Left half of a cat toy's inner frame; 100,000 a year. Places are (forward, up) from the axle, depths outward from the middle plane, in mm.
- Motor: 10 round, 8 across flats, 15 long, at (-6.7, -6.3), front at depth 16.8; its 4.6 pinion goes through with it.
- Gear pins, 1 across, from depth 14.6: (0.80, -8.26) and (7.24, -4.05). Their 12.5 gears start at 18.5 and 20.65.
- Bush 4 x 2 on the axle, outer end at 18.1.
- Gear cover at 25.4, with 1.7 screws at (10.5, 8.3) and (-11.8, -6.3). Its spigot, 30.1 across and 1 long, with 4.2 notches round the screws, enters this part, and its bore carries the output shaft's outer end.
- Shell openings: 32.8 across, from depth 10.3. The rear shell's screw posts run fore and aft at depth 7.3, 15.6 above and below the axle; they are 5.5 across at their front end, 6 forward, and widen by 0.02 per mm toward the tail.
- Cell 20 x 27 x 5, half in here, centred 0.5 forward, underside level with the axle; 2 mm foam above and at its end.
- Main board: 8 mm tab, level with the axle, 16.5 to 17.5 forward, depth 12 to 13.6. Tail board: 0.8 thick, front at -10; 8.4 wide from -2 to 6.2 up, then 7.2 wide to 11.
- Leads, 0.6 across: the cell's three rise from its top at 2.2 to 3.8 forward, depth 12; the motor's two run forward from its rear end.
- Right half: 3.3 spigots, 1 long, with screw pilots, at (5.2, -9.9) and (-3, 9.8).

Wheel push: 50 N at depth 24.7, up and leaning 17 degrees forward, as the toy rests nose up.

One ABS moulding holds motor, pins and bush, so no joint adds error to the first two stages' centres. The output shaft's outer end runs in the gear cover, whose 0.07 mm radial play in the collar can move the output gear by 0.05 mm. Everything stands on a 1.3 mm plate, from depth 16.8 to 18.1. A collar about 32.6 mm across with a 1.3 mm wall, thinned by draft to 1.0 mm at the cover, runs from depth 10.3 to 25.4. It fills the shells' openings and, outside the plate, forms the gear room.

The pin holes are 0.985 mm for a press fit, and spacers 0.3 and 2.45 mm high set the gears' levels. The bush has a blind seat of 3.97 mm.

Inward stand the motor's sleeve and the cell's bay. The sleeve needs draft, which would leave the motor loose, so four straight ribs, each 0.04 mm tight, grip and centre it, and its flats take the reaction. The bay is 6.3 mm high and ends at 14.9 mm, and so squeezes the foam by up to 0.7 and 0.6 mm. Radii of 0.6 mm ease the walls' roots. Screws reach the right half's spigots through two 3.6 mm wells. Slots hold both boards.

The part in build123d (millimetres):

```python
"""Left chassis: x forward, z outward from the middle plane.

All is drawn with y up, as for the right half; the last step mirrors it, so the finished part has y down.
"""

import functools
import math
from build123d import *

DRAFT = 0.6
SLOPE = math.tan(math.radians(DRAFT))
RUN = 0.1  # play of greased bores on steel
LEAD_IN = 0.3  # chamfer at the mouths of bores and pockets
COLLAR_R = 16.3
SCREW_L = 6
PILOT_D, CLEAR_D, BOSS_D, WELL_D, POST_D, SEAT = 1.4, 2.0, 3.8, 3.6, 5.5, 1.2
MODULE = 0.4
SHIFT = 0.4
PINION_Z, GEAR_Z, OUTPUT_Z = 9, 30, 33
STAGE = MODULE * (PINION_Z + GEAR_Z) / 2 - RUN
FIRST_STAGE = STAGE + RUN / 2  # the pinion is fast on the motor's shaft, so only one bore has play
LAST_STAGE = MODULE * (PINION_Z + OUTPUT_Z) / 2 - RUN
MOTOR_AT = (-6.7, -6.3)


def polar(r, angle):
    return (r * math.cos(math.radians(angle)), r * math.sin(math.radians(angle)))


def bearing(a, b):
    return math.degrees(math.atan2(b[1] - a[1], b[0] - a[0]))


def apart(r1, r2, span):
    """The angle at the axle between two centres at those radii."""
    return math.degrees(math.acos((r1**2 + r2**2 - span**2) / (2 * r1 * r2)))


AXLE = (0, 0)
PIN_SPREAD = apart(LAST_STAGE, LAST_STAGE, STAGE) / 2
TRAIN_ANGLE = bearing(AXLE, MOTOR_AT) + apart(math.hypot(*MOTOR_AT), LAST_STAGE, FIRST_STAGE) + PIN_SPREAD
FIRST_AT, SECOND_AT = (polar(LAST_STAGE, TRAIN_ANGLE + way * PIN_SPREAD) for way in (-1, 1))
PIN_D = 1
PIN_FOOT = 14.6
PIN_BOSS_D = 3.2
PIN_PRESS = 0.015
GEAR_W = 1.7
PLANE_GAP = 0.45
COLLAR_IN, PLATE_IN, PLATE_OUT, COVER_IN = 10.3, 16.8, 18.1, 25.4  # the rear shell's posts stand between the collars and centre them
WALL = 1.3
SPIGOT = 1.0
CORNER_R = 0.6
GEAR_ROOM_R = COLLAR_R - WALL
COVER_SCREW_R = 13.4
COVER_SCREW_ANGLE = 95
COVER_SCREWS = [polar(COVER_SCREW_R, TRAIN_ANGLE + way * COVER_SCREW_ANGLE) for way in (-1, 1)]
POSTS, POST_SPIGOT_D = [(5.2, -9.9), (-3, 9.8)], 3.3
PLANES = [0.3 + k * (GEAR_W + PLANE_GAP) for k in range(3)]  # levels of the three gear stages; the first two are the spacers' heights above the plate
RELIEF_D = MODULE * (GEAR_Z + 2 - 2 * SHIFT) + 0.4  # passes the first gear's tips
BUSH_D = 4
BUSH_L = 2
BUSH_PRESS = 0.03
MOTOR_D = 10
MOTOR_FLATS = 8
MOTOR_L = 15
MOTOR_FIT = 0.2
MOTOR_HOLE_D = 5.2  # passes the pinion
CRUSH_D, CRUSH_L, CRUSH = 1.2, 7, 0.04  # four ribs in the sleeve grip and centre the case
CELL_X = 0.5
BAY_W, BAY_END, BAY_BACK, BAY_TOP, BAY_CORNER, LEAD_SLOT = 21, 14.9, -12, 6.3, 0.9, (1, 5)  # takes a cell of up to 20.5 x 28 x 5.4
BAY_CORE = ((-9, 9.4), (0.3, 5.4))  # cores the bay's flat end wall out from the gear room
BOARD_X = 16.5
BOARD_T = 1.0
BOARD_W = 24
TAB_W = 8
TAB_L = 1.6
SLOT_FIT = 0.1
LED_BOARD_X, LED_BOARD_T, LED_BOARD_W, LED_BOARD_Z = -10, 0.8, 8.4, (-2, 11)
LED_NECK_W = 7.2
LED_WINDOW = 5.6
CUT = Mode.SUBTRACT


def turned(points, axis=Axis.Z, mode=Mode.ADD):
    """Revolves a polygon: (radius, z) about Z, or (X, radius) about X."""
    with BuildSketch(Plane.XZ, mode=Mode.PRIVATE) as section:
        with BuildLine():
            Polyline(*points, close=True)
        make_face()
    return revolve(section.sketch, axis, mode=mode)


def post(at, d, start, end, plane=Plane.XY, mode=Mode.ADD, draft=DRAFT):
    """A round boss or hole along the plane's normal, d across at start and drafted toward end."""
    way = plane.z_dir * math.copysign(1, end - start)
    foot = Plane(plane.from_local_coords((*at, start)), plane.x_dir, way)
    add(Solid.make_cone(d / 2, d / 2 - math.tan(math.radians(draft)) * abs(end - start), abs(end - start), foot), mode=mode)


def hole(at, d, start, end, plane=Plane.XY, slope=0):
    """A hole along the plane's normal, with a lead-in at its mouth."""
    depth, foot = abs(end - start), Plane(plane.from_local_coords((*at, start)), plane.x_dir, plane.z_dir * (end - start))
    with BuildPart() as core:
        turned([(0, 0), (d / 2 + LEAD_IN, 0), (d / 2, LEAD_IN), (d / 2 - slope * depth, depth), (0, depth)])
    add(foot * core.part, mode=CUT)


def pilot(at, start, end, plane=Plane.XY):
    hole(at, PILOT_D, start, end, plane, SLOPE)


def block(x, y, start, end, mode=Mode.ADD, draft=DRAFT, corner=0, floor=0):
    """A rib or pocket along z that spans x and y at start and is drafted toward end, with radii at its corners and round its floor."""
    with BuildSketch(mode=Mode.PRIVATE) as plan:
        Rectangle(x[1] - x[0], y[1] - y[0])
        if corner:
            fillet(plan.vertices(), corner)
    with BuildPart() as rib:
        extrude(plan.sketch, abs(end - start), taper=draft)
        if floor:
            fillet(rib.edges().group_by(Axis.Z)[-1], floor)
    add(Plane((sum(x) / 2, sum(y) / 2, start), (1, 0, 0), (0, 0, end - start)) * rib.part, mode=mode)


def pocket(x, y, start, end, corner=0, floor=0):
    """A drafted pocket with a lead-in."""
    block(x, y, start, end, CUT, corner=corner, floor=floor)
    block(*[(low - LEAD_IN, high + LEAD_IN) for low, high in (x, y)], start, start + 1.5 * LEAD_IN, CUT, 45, corner + LEAD_IN if corner else 0)


def both(size):
    return (-size / 2, size / 2)


def motor_form(grow, start, end, mode=Mode.ADD, draft=DRAFT):
    """The motor's outline, grown, as a drafted sleeve or pocket."""
    with BuildPart() as form:
        post(MOTOR_AT, MOTOR_D + 2 * grow, start, end, draft=draft)
        block([MOTOR_AT[0] + x for x in both(MOTOR_FLATS + 2 * grow)], both(4 * MOTOR_D), start, end, Mode.INTERSECT, draft)
    add(form.part, mode=mode)


BAY_FRONT = CELL_X + BAY_W / 2
ARM_X, ARM_Z = (GEAR_ROOM_R + 0.2, BOARD_X + BOARD_T + SEAT), (BOARD_W / 2 + SLOT_FIT, BOARD_W / 2 + TAB_L + SEAT)


def crush_rib():
    with BuildPart() as rib:
        turned([(0, PLATE_IN), (CRUSH_D / 2, PLATE_IN), (CRUSH_D / 2, PLATE_IN - CRUSH_L), (0.2, PLATE_IN - CRUSH_L - 2), (0, PLATE_IN - CRUSH_L - 2)])
    return rib.part


def spacers():
    """The two gears run on these; the taller one is relieved for the first gear's teeth."""
    with BuildPart() as pair:
        post(SECOND_AT, PIN_BOSS_D, PLATE_OUT, PLATE_OUT + PLANES[1])
        post(FIRST_AT, RELIEF_D, PLATE_OUT, COVER_IN, mode=CUT, draft=-DRAFT)
        post(FIRST_AT, PIN_BOSS_D, PLATE_OUT, PLATE_OUT + PLANES[0])
    return pair.part


def upright(edges):
    return edges.filter_by(lambda edge: abs(edge.tangent_at(0.5).Z) > 0.9)


def rooted(walls):
    """Walls that stand on the plate's inner face, with a fillet round their root."""
    with BuildPart() as foot:
        post(AXLE, 3 * COLLAR_R, PLATE_IN, PLATE_IN + WALL / 2)
        add(walls)
        fillet([edge for edge in foot.edges().filter_by_position(Axis.Z, PLATE_IN - 0.1, PLATE_IN + 0.1) if edge.length < 2 * COLLAR_R], CORNER_R)
        Cylinder(COLLAR_R - 0.4, 2 * PLATE_OUT, mode=Mode.INTERSECT)
    return foot.part


@functools.cache
def chassis_half():
    """The right half before its posts are finished: collar, gear room, motor sleeve, cell bay and board slots."""
    grow = SLOPE * PLATE_IN
    with BuildPart() as half:
        turned([(0, PLATE_IN), (GEAR_ROOM_R, PLATE_IN), (GEAR_ROOM_R + 0.1, COLLAR_IN), (COLLAR_R + 0.05, COLLAR_IN), (COLLAR_R - 0.13, COVER_IN),
                (GEAR_ROOM_R + 0.13, COVER_IN), (GEAR_ROOM_R, PLATE_OUT), (0, PLATE_OUT)])
        for at in COVER_SCREWS:
            post(at, BOSS_D + 0.15, PLATE_OUT, COVER_IN)
        fillet([edge for edge in half.edges().filter_by(GeomType.CIRCLE).filter_by_position(Axis.Z, PLATE_IN, PLATE_OUT) if edge.radius > BOSS_D], CORNER_R)
        # Motor sleeve and cell bay
        with BuildPart(mode=Mode.PRIVATE) as sleeve:
            motor_form(WALL + 0.05, PLATE_IN, 0)
        with BuildPart(mode=Mode.PRIVATE) as bay:
            block((BAY_BACK, BAY_FRONT + WALL), (-WALL, BAY_TOP + WALL), PLATE_IN, 0)
            fillet(upright(bay.edges()).sort_by(Axis.X)[-2:], BAY_CORNER + WALL)
        for walls in (sleeve, bay):
            add(rooted(walls.part))
        for at in POSTS:
            post(at, POST_D + 2 * grow, PLATE_IN, 0)
        motor_form(MOTOR_FIT / 2 + grow, 0, PLATE_IN, CUT)
        motor_form(MOTOR_FIT / 2 + grow + LEAD_IN, 0, 1.5 * LEAD_IN, CUT, 45)
        for angle, reach in ((0, MOTOR_FLATS), (90, MOTOR_D), (180, MOTOR_FLATS), (270, MOTOR_D)):
            with Locations(Pos(*MOTOR_AT) * Pos(*polar((reach + CRUSH_D) / 2 - CRUSH, angle))):
                add(crush_rib())
        pocket((BAY_FRONT - BAY_W - grow, BAY_FRONT + grow), (-grow, BAY_TOP + grow), 0, BAY_END, BAY_CORNER, CORNER_R)
        block(*BAY_CORE, PLATE_OUT, BAY_END + WALL, CUT, corner=BAY_CORNER, floor=CORNER_R)
        # Ways for the cell's and the motors' leads
        block(LEAD_SLOT, (BAY_TOP - 1, BAY_TOP + 3), 0, BAY_END, CUT)
        block((MOTOR_AT[0], 0), (MOTOR_AT[1] - 4.6, MOTOR_AT[1] + 4.2), 0, PLATE_IN - MOTOR_L + 0.3, CUT)
        # Slot of the tail board, and the window for its LEDs and resistors
        slot_x = (LED_BOARD_X - LED_BOARD_T - SLOT_FIT, LED_BOARD_X + SLOT_FIT + 0.15)
        block(slot_x, (LED_BOARD_Z[0] - SLOT_FIT, BAY_TOP + 0.05), 0, LED_BOARD_W / 2 + SLOT_FIT, CUT)
        block(slot_x, (0, LED_BOARD_Z[1]), 0, LED_NECK_W / 2 + SLOT_FIT, CUT)
        block((BAY_BACK - 1, LED_BOARD_X), (LED_BOARD_Z[0] - SLOT_FIT, BAY_TOP), 0, LED_WINDOW / 2, CUT)
        # Arm with the main board's slot
        block(ARM_X, both(TAB_W + 2 * SEAT), *ARM_Z)
        pocket((BOARD_X - SLOT_FIT, BOARD_X + BOARD_T + SLOT_FIT), both(TAB_W + 2 * SLOT_FIT), ARM_Z[0], ARM_Z[0] + TAB_L)
        # Blind seat of the output shaft's bush; its closed end is flush with the bay's end wall
        post(AXLE, BUSH_D + 2 * WALL, PLATE_OUT, BAY_END)
        hole(AXLE, BUSH_D - BUSH_PRESS, PLATE_OUT, PLATE_OUT - BUSH_L)
        hole(MOTOR_AT, MOTOR_HOLE_D, PLATE_IN, PLATE_OUT)
        # Gear pins
        block((MOTOR_AT[0] + MOTOR_FLATS / 2 + 0.5, POSTS[0][0] - 2.3), (FIRST_AT[1] - 1.2, FIRST_AT[1] + 0.8), PLATE_IN, PIN_FOOT - 0.5)
        add(spacers())
        for at, spacer in zip((FIRST_AT, SECOND_AT), PLANES):
            post(at, PIN_BOSS_D, PLATE_IN, PIN_FOOT - 1)
            hole(at, PIN_D - PIN_PRESS, PLATE_OUT + spacer, PIN_FOOT)
        for at in COVER_SCREWS:
            pilot(at, COVER_IN, PLATE_OUT + 0.5)
    return half.part


def well(at, floor):
    post(at, WELL_D + 2 * SLOPE * (PLATE_OUT - floor), PLATE_OUT, floor, mode=CUT)


WELL_FLOORS = {"right": SCREW_L - SEAT, "left": SPIGOT + SEAT}


@functools.cache
def make_left_chassis():
    with BuildPart() as half:
        add(chassis_half())
        for at in POSTS:
            hole(at, POST_SPIGOT_D + 0.15, 0, SPIGOT, slope=SLOPE)
            post(at, CLEAR_D, SPIGOT, WELL_FLOORS["left"], mode=CUT)
            well(at, WELL_FLOORS["left"])
        mirror(about=Plane.XZ, mode=Mode.REPLACE)
    return half.part


result = make_left_chassis()
```
